People rest an elbow on this part and push on it to stand up. It covers the steel core of a chair's right arm. Datum: midway between the two frame sockets; x outward, y fore and aft, z up.

- The core is a loop of 14 mm rod. Its uprights start at x = 17, y = ±97 and lean 2° outward; they reach y = ±134 at z = 206, and the top arches up to z = 217.
- The core's ends turn in to the sockets, whose mouths are at x = 0. They must stay bare from there on.
- The side frame stands out to x = 4 up to z = 65. Beside the sockets its rounded edge keeps 10.3 mm from their axes at x = 0.5, and more further out.
- The elbow needs a rest at least 30 mm wide that takes no room from the seat.
- The core carries the 750 N load; the cover must not slip or rattle on it.
- 20,000 a year.

A stiff sleeve can't be threaded round the rod's bends, and two clipped halves would rattle. So polypropylene is moulded directly round the core, parted through the posts.

The posts are 20 mm round, a 3 mm skin on the rod, and pass a few millimetres outside the frame. The skin stops 0.5 mm short of the sockets, so it can't keep the core from going in fully. Along the top the section grows into a pad almost 38 mm wide. It spreads only outward, and the inner side stays round, which leaves the seat its full width.

Solid, that pad would sink and warp as it cooled. It is cored out from straight below to a wall of about 3 mm.

The hot melt would push the core aside, so six 3 mm pins hold it, four at the posts and two from the pad's inner side. Two lands on the coring slide bear on the rod opposite the last two. The pins leave small tapered holes.

CAD program (FreeCAD, mm):

```python
"""Right arm. The origin is 17 mm outward of the brief's datum, and z leans 2° outward with the loop."""

from math import atan2, copysign, cos, degrees, radians, sin, tan
import FreeCAD as App
import Part
from FreeCAD import Vector

OVAL_H = 15
FOOT_Y = 213
HOOP_Y = 101
HOOP_H = 492
CROSS_D = 18
CROSS_HALF = 261
CROSS_Z = 436
RAKE = degrees(atan2(FOOT_Y - HOOP_Y, HOOP_H))
CROSS_Y = FOOT_Y - CROSS_Z * tan(radians(RAKE)) - (OVAL_H + CROSS_D) / 2 / cos(radians(RAKE))
ROD = 14
SPIGOT = 55
ROD_BEND = 17.5
SOCKET_D = 14.2
POST, ARM_X, ARM_LEAN, ARM_Y, ARM_H, ARCH = 20, 278, 2, 134, 206, 13
ELBOW_R = 14
CORNER_R = 22
ARCH_R = 500
SKIN_REACH = ARM_X - CROSS_HALF - 0.5
ARM_PAD = [*[(s, 27, 10.7, 2.8) for s in (0, 24, 48, 72, 92, 108)], (120, 26.5, 10.7, 2.8), (130, 24, 10.7, 2.7),
           (140, 18, 10.7, 2.2), (150, 13, 10.7, 2), (158, 10.8, 10.4, 2), (166, 9.3, 9.3, 2)]
HOLLOW, HOLLOW_H, PAD_WALL = [(23.5, 118, 8), (13, 136, 2), (9, 136, 1)], 50, 3
PROP_D, PROP_UP, PROP_Y = 3, 135, 45  # the marks of the pins that centre the core in the mould
SPIGOT_Y = CROSS_Y + (ROD - SOCKET_D) / 2  # a level screw, in the rod's neutral layer, draws it to the side of its socket

# The brief's x (outward) and z (up), as seen in the loop's leaning frame
OUT = Vector(cos(radians(ARM_LEAN)), 0, sin(radians(ARM_LEAN)))
UP = Vector(-sin(radians(ARM_LEAN)), 0, cos(radians(ARM_LEAN)))
UPRIGHT = App.Rotation(Vector(0, 1, 0), -ARM_LEAN)


def rounded(points, radii, close=False, inset=0):
    """A wire of straight lines, with an arc at each corner."""
    spots = [Vector(*p) for p in points]
    if close:
        corners = zip(spots[-1:] + spots[:-1], spots, spots[1:] + spots[:1], radii)
    else:
        corners = zip(spots, spots[1:], spots[2:], radii)
    arcs = []
    for before, spot, after, r in corners:
        a, b = (before - spot).normalize(), (after - spot).normalize()
        half = a.getAngle(b) / 2
        inward = (a + b).normalize()
        spot, r = spot + inward * (inset / sin(half)), r - inset
        middle = spot + inward * (r / sin(half) - r)
        arcs.append((spot + a * (r / tan(half)), middle, spot + b * (r / tan(half))))
    last, edges = arcs[-1][2] if close else spots[0], []
    for start, middle, end in arcs:
        edges += [Part.LineSegment(last, start).toShape(), Part.Arc(start, middle, end).toShape()]
        last = end
    if not close:
        edges.append(Part.LineSegment(last, spots[-1]).toShape())
    return Part.Wire(edges)


def drafted(corners, height, taper):
    """A convex solid with rounded corners (x, y, radius), listed anticlockwise, that narrows as it rises."""
    points, radii = [(x, y) for x, y, _ in corners], [r for _, _, r in corners]
    low = rounded(points, radii, close=True)
    high = rounded(points, radii, close=True, inset=height * tan(radians(taper)))
    high = high.translated(Vector(0, 0, height))
    faces = [Part.Face(low), Part.Face(high)]
    for a, b in zip(low.Edges, high.Edges):
        start, top = a.firstVertex().Point, b.firstVertex().Point
        if a.Curve.TypeId == "Part::GeomCircle":
            slant = Part.LineSegment(start, top).toShape()
            turn = degrees(a.Length / a.Curve.Radius)
            faces.append(slant.revolve(a.Curve.Center, Vector(0, 0, 1), turn))
        else:
            outline = [start, a.lastVertex().Point, b.lastVertex().Point, top, start]
            faces.append(Part.Face(Part.makePolygon(outline)))
    return Part.Solid(Part.Shell(faces))


def rectangle(length, width, z):
    x, y = length / 2, width / 2
    return Part.makePolygon([Vector(-x, -y, z), Vector(x, -y, z), Vector(x, y, z), Vector(-x, y, z), Vector(-x, -y, z)])


def arm_path(reach):
    """An arm's centre line: the loop lies in the plane x = 0, and its ends turn in to the crossmembers."""
    half = [(-reach * cos(radians(ARM_LEAN)), -SPIGOT_Y, -reach * sin(radians(ARM_LEAN))), (0, -SPIGOT_Y, 0), (0, -ARM_Y, ARM_H)]
    return half + [(0, 0, ARM_H + ARCH)] + [(x, -y, z) for x, y, z in half[::-1]]


def on_path(path, s):
    """The point and the direction at a distance s from the middle of a path."""
    s += path.Length / 2
    for edge in path.Edges:
        if s <= edge.Length:
            break
        s -= edge.Length
    t = edge.getParameterByLength(s)
    return edge.valueAt(t), edge.tangentAt(t)


CORE_PATH, CORE_BENDS = arm_path(ARM_X - CROSS_HALF + SPIGOT), [ROD_BEND, CORNER_R, ARCH_R, CORNER_R, ROD_BEND]
SKIN_PATH = rounded(arm_path(SKIN_REACH), [ELBOW_R, *CORE_BENDS[1:-1], ELBOW_R])
PROPS = [on_path(SKIN_PATH, s * PROP_Y)[0] for s in (1, -1)]
POST_RAKE = degrees(atan2(ARM_Y - SPIGOT_Y, ARM_H))


def round_bar(path, d):
    first = path.Edges[0]
    t = first.FirstParameter
    circle = Part.makeCircle(d / 2, first.valueAt(t), first.tangentAt(t))
    return path.makePipeShell([Part.Wire([circle])], True, False)


def pad_side(half_width, half_depth, n):
    """One side of the arm pad's section, from its underside to its top."""
    turns = [radians(a) for a in (12, 45, 90, 135, 168)]
    points = [(half_width * sin(a) ** (2 / n), copysign(abs(cos(a)) ** (2 / n), cos(a)) * half_depth) for a in turns]
    out = copysign(1, half_width)
    curve = Part.BSplineCurve()
    curve.interpolate(
        Points=[Vector(x, y, 0) for x, y in [(0, half_depth), *points, (0, -half_depth)]],
        InitialTangent=Vector(out, -0.03, 0),
        FinalTangent=Vector(-out, -0.03, 0),
    )
    return curve.toShape()


def arm_pad(inset=0):
    sections = []
    for s, spread, half, fullness in [(-s, *rest) for s, *rest in ARM_PAD[:0:-1]] + ARM_PAD:
        sides = [pad_side(spread - inset, half - inset, fullness), pad_side(inset - half, half - inset, 2)]
        at, along = on_path(SKIN_PATH, s)
        across = Vector(1, 0, 0)
        section = Part.Wire(sides)
        section.Placement = App.Placement(at, App.Rotation(across, along.cross(across), along))
        sections.append(section)
    return Part.makeLoft(sections, True, False, False, 8)


def arm_body():
    """Pins from both halves of the mould hold the core at the posts, and from the inner half under the pad."""
    rake = radians(POST_RAKE)
    on_post = [Vector(0, -s * (SPIGOT_Y + PROP_UP * sin(rake)), PROP_UP * cos(rake)) for s in (1, -1)]
    props = [(at, side) for at in on_post for side in (1, -1)] + [(at, -1) for at in PROPS]
    arm = round_bar(SKIN_PATH, POST).fuse(arm_pad())
    for at, side in props:
        out = OUT * side
        arm = arm.cut(Part.makeCone(PROP_D / 2, PROP_D / 2 + 0.2, ROD / 2, at + out * (ROD / 2 - 1), out))
    return arm


def arm_hollow():
    # The pad is cored out from straight below
    core = drafted(HOLLOW + [(x, -y, r) for x, y, r in HOLLOW[::-1]], HOLLOW_H + 2 * ARCH, 0.6)
    core.Placement = App.Placement(Vector(0, 0, ARM_H) - UP * HOLLOW_H, UPRIGHT)
    end = ARM_Y + PAD_WALL
    side = [(0, end, 0), (0, end, ARM_H), (0, 0, ARM_H + ARCH), (0, -end, ARM_H), (0, -end, 0)]
    below = Part.Face(rounded(side, [1, CORNER_R, ARCH_R, CORNER_R, 1], close=True)).extrude(Vector(2 * POST, 0, 0))
    hollow = below.fuse(arm_pad(PAD_WALL)).common(core)
    for at in PROPS:  # two lands of the slide bear on the core, opposite the pins
        depth = (at.z - ARM_H) * cos(radians(ARM_LEAN)) - 1 + HOLLOW_H
        draft = depth * tan(radians(1))
        top = rectangle(2 * PROP_D, PROP_D, 0)
        bottom = rectangle(2 * (PROP_D + draft), PROP_D + 2 * draft, -depth)
        land = Part.makeLoft([top, bottom], True, True)
        land.Placement = App.Placement(at + OUT * (ROD / 2 + 1) - UP, UPRIGHT)
        hollow = hollow.fuse(land)
    return hollow


def arm_rod():
    return round_bar(rounded(CORE_PATH, CORE_BENDS), ROD)


def make_right_arm():
    return arm_body().cut(arm_rod()).cut(arm_hollow()).removeSplitter()


result = make_right_arm()
Part.show(result)
```
